Design the side member of a small robot drive base; 1,000 a year. It houses two 37 mm gearmotors lengthwise, put in from below, and carries a wheel axle across each end.

Datum: mid-length, at axle height. Positions run along the member, then up.

- Axles: ±171.45. Gear hubs of 15 mm pass the outer wall; bushings with 17.56 seats press into the inner.
- Bearing carriers, outer wall: screws at ±19.05, ±6.35 from each axle.
- Motor blocks, 47.4 square: screws at ±139.7, ±19.05, both walls.
- Cross-member, inner wall: screws at 12.7 and 25.4, ±19.05; leads pass between them at 19.05.
- Rear tubes and front spacer: ±190.5, ±19.05.

All screws are 10-32. Teams add brackets on a 12.7 grid. Axles stand 50.8 above the floor; keep 20 clear. Worst load is 142 N at mid-span. Indoor use.

Motors come in from below and screws go through both sides, so the section is a U with its web up. I extrude it in 6061-T6: square inside corners let the 47.4 blocks seat in a 47.6 opening, which the wide bends of folded 6061-T6 would foul. Outside it is 50.8 square, which leaves 25.4 under it.

Every screw position falls on one pattern, so I drill all three walls alike: two rows of 5.1 holes at 12.7 pitch, 38.1 apart, with 17.5 holes every 38.1 between them and a pair of small holes either side of each. The large holes take the hubs, bushings and leads. The length, 393.7, runs 6.35 past the last screws.

The wall is 1.59. At mid-span the bending is 142 × 343 / 4 = 12.2 N m; over about 1,200 mm³ through the small holes that is about 10 MPa, so a thicker wall would only add mass.

The part in FreeCAD (millimetres):

```python
"""Side channel."""

import FreeCAD as App
import Part
from FreeCAD import Vector

INCH = 25.4
GRID = INCH / 2
CHANNEL, WALL = 2 * INCH, INCH / 16
INSIDE = CHANNEL - 2 * WALL
SIDE_LENGTH = 15.5 * INCH
HOLE_D, LARGE_D, LARGE_PITCH = 5.1, 17.5, 3 * GRID
INNER_ROW, OUTER_ROW = GRID / 2, 1.5 * GRID


def grid_holes(length):
    """Small holes of one face, as (along, across): two full rows, and a pair between each two large holes and beyond the last at each end."""
    count = round(length / GRID)
    along = [(k - (count - 1) / 2) * GRID for k in range(count)]
    return [(a, s * OUTER_ROW) for a in along for s in (-1, 1)] + [(a, s * INNER_ROW) for a in along[::3] for s in (-1, 1)]


def large_holes(length):
    count = round((length - GRID) / LARGE_PITCH)
    return [((k - (count - 1) / 2) * LARGE_PITCH, 0) for k in range(count)]


length = SIDE_LENGTH

# Along X, web up, its middle at the origin; the edge break on its holes and ends is not drawn
outside = Part.makeBox(length, CHANNEL, CHANNEL, Vector(-length / 2, -CHANNEL / 2, -CHANNEL / 2))
inside = Part.makeBox(length, INSIDE, CHANNEL, Vector(-length / 2, -INSIDE / 2, -CHANNEL / 2 - WALL))
part = outside.cut(inside)

holes = []
for diameter, places in ((HOLE_D, grid_holes(length)), (LARGE_D, large_holes(length))):
    for along, across in places:
        # Through the web
        holes.append(Part.makeCylinder(diameter / 2, 3 * WALL, Vector(along, across, CHANNEL / 2 - 2 * WALL)))
        # Through both flanges
        holes.append(Part.makeCylinder(diameter / 2, 2 * CHANNEL, Vector(along, -CHANNEL, across), Vector(0, 1, 0)))

result = part.cut(holes)
Part.show(result)
```
